Two of these rails hang a 10 kg box, 244 mm wide, on a busway, one at each end; 4,000 a year.

Datum: x from the box's middle, y backward from its back face, z outward from its end wall.

- End wall: M5 threads at y −19, x ±68.5 and ±79; one end has a fifth at x 33.
- Busway: the flange's front face is at y 15 and bears on the rail at about z 24.
- Clamps: one each side, on an M6 screw along y at z 13 that slides from x 63 to 106. Its legs, between z 5 and 21, press forward on the rail at y 0. The screw pulls 1,250 N, and the flange is pressed on the rail with at least 320 N.
- Keying finger, at one end only: two clinch standoffs at x −81 and −58, y 8.5, in 7.1 mm holes, heads under a face at z 25.

Either rail must fit either end. Indoors.

The three neighbours need three faces, and a Z section gives them from one strip with two bends. The foot lies on the end wall. The web stands at the box's back plane and takes the clamps. The lip runs back to y 15, where its edge meets the busway flange, so the clamping force runs along the sheet and does not bend the lip.

It is 2 mm S355, laser-cut, bent and zinc plated. Each slot is 6.6 mm high and 49 mm long, and its ends stop the M6 screw at 63 and 106 mm. The clamp's legs fit under the lip, whose lower face is at z 23.

Every rail has all the holes, including the fifth screw hole and the two for standoffs, so one part serves both ends. At 240 mm long it stays inside the box's width.

The model, in FreeCAD:

```python
"""Rail."""

import FreeCAD as App
import Part
from FreeCAD import Vector

STRIP = 2
M5_CLEAR = 5.5
M6_CLEAR = 6.6
RAIL_L, RAIL_FOOT, RAIL_H, RAIL_SEAT = 240, 28, 25, 15
RAIL_SCREWS = [(x, -19) for x in (-79, -68.5, 68.5, 79)]
CARRIER_SCREWS = [*RAIL_SCREWS[:2], (33, -19)]
SLOT_FROM, SLOT_TO, SLOT_Z = 63, 106, 13
PILLARS = [(-81, 8.5), (-58, 8.5)]
PILLAR_D = 7.1


def outline(*corners):
    """A right-angled polygon in YZ; a third number rounds that corner."""
    points = [Vector(0, c[0], c[1]) for c in corners]
    bends = []
    for i, corner in enumerate(corners):
        point = points[i]
        radius = corner[2] if len(corner) == 3 else 0
        before = (points[i - 1] - point).normalize()
        after = (points[(i + 1) % len(points)] - point).normalize()
        centre = point + (before + after) * radius
        middle = centre - (before + after).normalize() * radius
        bends.append((radius, point + before * radius, middle, point + after * radius))
    edges = []
    for i, (radius, start, middle, end) in enumerate(bends):
        if radius:
            edges.append(Part.Arc(start, middle, end).toShape())
        next_start = bends[(i + 1) % len(bends)][1]
        edges.append(Part.LineSegment(end, next_start).toShape())
    return Part.Face(Part.Wire(edges))


def slot(x, z, length, width):
    """A slot along X through the web."""
    r = width / 2
    a, b = x - length / 2 + r, x + length / 2 - r
    y = -STRIP
    wire = Part.Wire([
        Part.LineSegment(Vector(a, y, z - r), Vector(b, y, z - r)).toShape(),
        Part.Arc(Vector(b, y, z - r), Vector(b + r, y, z), Vector(b, y, z + r)).toShape(),
        Part.LineSegment(Vector(b, y, z + r), Vector(a, y, z + r)).toShape(),
        Part.Arc(Vector(a, y, z + r), Vector(a - r, y, z), Vector(a, y, z - r)).toShape(),
    ])
    return Part.Face(wire).extrude(Vector(0, STRIP, 0))


def holes(z, d, depth, *places):
    return [Part.makeCylinder(d / 2, depth, Vector(x, y, z)) for x, y in places]


section = outline(
    (-RAIL_FOOT, 0),
    (0, 0, 2 * STRIP),
    (0, RAIL_H - STRIP, STRIP),
    (RAIL_SEAT, RAIL_H - STRIP),
    (RAIL_SEAT, RAIL_H),
    (-STRIP, RAIL_H, 2 * STRIP),
    (-STRIP, STRIP, STRIP),
    (-RAIL_FOOT, STRIP),
)
rail = section.translated(Vector(-RAIL_L / 2, 0, 0)).extrude(Vector(RAIL_L, 0, 0))

slot_x = (SLOT_FROM + SLOT_TO) / 2
cutters = [slot(x, SLOT_Z, SLOT_TO - SLOT_FROM + 6, M6_CLEAR) for x in (-slot_x, slot_x)]
cutters += holes(0, M5_CLEAR, STRIP, *RAIL_SCREWS, CARRIER_SCREWS[2])
cutters += holes(RAIL_H - STRIP, PILLAR_D, STRIP, *PILLARS)
for cutter in cutters:
    rail = rail.cut(cutter)

result = rail
Part.show(result)
```
